This collar holds the lower end of an instruction tube on a glass lifter and takes the cap through which the papers go in and out.

Heights count from the tube's lower end. The tube is PVC, 50 mm outside, with its axis 42.5 mm from the lift bar's face. An M5 thread sits in that face 20.5 mm below the tube's end; its 10 mm head stands 1 mm proud. The cap is a springy plug pushed in from below. Its bead measures 49.8 mm across the crest, 4.9 mm below the tube's end; beneath the bead it is 48.5 mm and narrower. The bead must snap in, hold against shaking, and come out with a pull by hand.

Expect rain, 0 to 40 °C and a 50 N sideways grab. Yearly need: 400.

Two things meet in the bore: a permanent joint for the tube and a snap for the cap. PVC, injection moulded, cements to the tube and forms both in one shot.

The snap is a ledge 7 mm high, 48.8 mm across at its top. The 49.8 mm bead has to spring in by 0.5 mm a side to pass it. Above the ledge the bore opens to 50.15 mm and widens to 50.8 mm at the top. The tube is cemented in over 29.5 mm, with its end 5.5 mm above the ledge to leave room for the bead. Nothing in the collar stops it there: pushed home, it would slide down to the ledge and the cap would not snap in. A moulded shoulder deep enough to hold it would take the bead's room or trap the core. So the tube is cemented in on a polyethylene plug, 48.5 mm across to pass the ledge and reaching 12.5 mm up from the mouth. A 51 mm flange on the plug bears against the mouth, inside the gussets. The plug carries the tube's end until the cement has set, then is drawn out downward and used again. Both bores widen away from the ledge, so two cores meet there and nothing is undercut.

The body is 59 mm outside. Its foot runs 17 mm below the mouth to put the screw hole beyond the collar; the screw is reached with the cap out. Two gussets tie foot to body, and a recess clears the thread's head. A slide forms the foot. The far side has a single rib.

The model, in build123d:

```python
"""Canister collar. z = 0 is its mouth, 12.5 mm below the tube's lower end; the lift bar's face lies at x = -42.5."""

from math import radians, tan
from build123d import *

RIGHT = (1, 0, 0)
BACK = (0, 1, 0)
UP = (0, 0, 1)
CUT = Mode.SUBTRACT
RIVET_NUT_HEAD = (10, 1)
BAR_W = 75
BAR_X = BAR_W / 2
CANISTER = (80, -126)
CANISTER_D = 50
CANISTER_TOP = 1374
CANISTER_MOUTH = 1131
CANISTER_COLLAR_D = 59
CANISTER_COLLAR_H = 42
CANISTER_FOOT = 4.5
CANISTER_DRAFT = 0.55
CANISTER_LEDGE = 7
CANISTER_SCREW_Z = (CANISTER_TOP + 11, CANISTER_MOUTH - 8)


def at(point, axis=UP, across=None):
    """A place: the piece's z lies along axis, its x along across."""
    return Plane(point, across or (BACK if axis[0] else RIGHT), axis).location


def rod(d, z0, z1, mode=Mode.ADD):
    with Locations((0, 0, (z0 + z1) / 2)):
        Cylinder(d / 2, abs(z1 - z0), mode=mode)


def taper(d0, d1, z0, z1, mode=Mode.ADD):
    with Locations((0, 0, (z0 + z1) / 2)):
        Cone(d0 / 2, d1 / 2, z1 - z0, mode=mode)


def rims(part, *places):
    """The circular edges at each (diameter, z)."""
    circles = part.edges().filter_by(GeomType.CIRCLE)
    return [e for d, z in places for e in circles if abs(2 * e.radius - d) < 0.01 and abs(e.arc_center.Z - z) < 0.01]


def canister_rib(parting, outline):
    with BuildPart() as rib:
        with BuildSketch(Plane.XY.offset(parting)):
            Rectangle(2 * CANISTER[0], 4)
        extrude(amount=CANISTER_COLLAR_H, taper=1, both=True)
        with BuildSketch(Plane.XZ):
            Polygon(*outline, align=None)
        extrude(amount=5, both=True, mode=Mode.INTERSECT)
    return rib.part


def canister_foot(parting, ends, screw_z, gusset):
    """A pad against the lift bar with its screw hole between two gussets, drafted away from the parting."""
    back, lean = BAR_X - CANISTER[0], tan(radians(CANISTER_DRAFT))
    levels = sorted([parting, *ends])
    rib = canister_rib(parting, [(back + 2, min(parting, levels[0] + 5)), *gusset, (back + 2, levels[-1] - 5)])
    with BuildPart() as foot:
        with BuildSketch(Plane.YZ.offset(back)) as outline:
            side = [(14 - 0.03 * abs(z - parting), z) for z in levels]
            Polygon(*side, *[(-y, z) for y, z in reversed(side)], align=None)
            fillet([v for v in outline.vertices() if abs(v.Y - parting) > 1], 7)
        extrude(amount=2 * CANISTER_FOOT)
        with BuildSketch(Plane.XZ):
            front = [(back + CANISTER_FOOT + lean * (abs(screw_z - parting) - abs(z - parting)), z) for z in levels]
            Polygon((back - 1, levels[0]), *front, (back - 1, levels[-1]), align=None)
        extrude(amount=15, both=True, mode=Mode.INTERSECT)
        with GridLocations(0, 19, 1, 2):
            add(rib)
        with Locations(at((back, 0, screw_z), RIGHT)):
            rod(5.5, 0, CANISTER_FOOT + 1, CUT)
            rod(RIVET_NUT_HEAD[0] + 1, 0, RIVET_NUT_HEAD[1], CUT)
    return foot.part


d, h = CANISTER_COLLAR_D, CANISTER_COLLAR_H
with BuildPart() as collar:
    taper(d, d - 1, 0, h)
    chamfer(rims(collar, (d - 1, h)), 2)
    add(canister_foot(0, [-17, h], CANISTER_SCREW_Z[1] - CANISTER_MOUTH, [(-25, 0), (-25, h - 5)]))
    add(canister_rib(0, [(d / 2 - 3, 0), (d / 2 + 6, 0), (d / 2 + 5, 26), (d / 2 - 3, h - 6)]))
    taper(CANISTER_D - 1, CANISTER_D - 1.2, 0, CANISTER_LEDGE, CUT)
    taper(CANISTER_D + 0.15, CANISTER_D + 0.8, CANISTER_LEDGE, h, CUT)  # no stop for the tube: a plug holds its end at z = 12.5 while the cement sets

result = collar.part
```
